Behind each door of a weatherproof hood runs a gutter, and this part is its upright back wall, 300 a year. From the door's centre, the gutter's top and bottom plates are 520 mm long and lie 82.5 to 84.5 mm up and down; its end plates lie 253 to 255 mm to each side, and the back edges of all four are level. A raised rim of 3 mm bar stands on the wall round the access window: its middle line is an oblong of 436 x 140 mm with 15 mm corners. The door's latch turns 175 mm to one side of the centre. Its cam reaches 58 mm from there, bears outward on the wall's rear face with about 200 N, and must pass through the window when turned upright. The last 5.4 mm of its nose slope away from the wall, as a ramp that draws the door shut. Rain and wash water run down inside the gutter.

One flat frame closes the gutter, carries the rim and gives the latch something to pull on. It is laser cut from DC01 sheet, welded in and powder coated with the hood.

The outside is 520 x 173 mm. That overlaps the top and bottom plates by 2 mm and the end plates by 5 mm, enough for a small weld. The window is 433 x 137 mm with 13.5 mm corners, flush with the inside of the rim.

The shut cam reaches 233 mm from the centre and the window ends at 216.5, so it overlaps 16.5 mm of wall. Less the ramp on its nose, it bears on 11 mm. Turned upright, it passes the window's edge with about 10 mm to spare.

The wall is 3 mm thick because the cam bears on it some 30 mm from the end plate: 6 N m over a 50 mm strip is 80 MPa.

The part in CadQuery (millimetres):

```python
"""Door jamb. The gutter's back wall; the latch's cam turns in behind it."""

import cadquery as cq

JAMB_W = 520
JAMB_H = 173
JAMB_T = 3
COAMING_X = 218
COAMING_Y = 70
COAMING_R = 15
COAMING_T = 3


def round_coaming(out):
    """The oblong that lies so far outside the coaming's middle line."""
    return COAMING_X + out, COAMING_Y + out, COAMING_R + out


x, y, radius = round_coaming(-COAMING_T / 2)
inside = (
    cq.Workplane("XY")
    .rect(2 * x, 2 * y)
    .extrude(JAMB_T)
    .edges("|Z")
    .fillet(radius)
)

result = (
    cq.Workplane("XY")
    .rect(JAMB_W, JAMB_H)
    .extrude(JAMB_T)
    .edges("|Z")
    .fillet(2)
    .cut(inside)
)
```
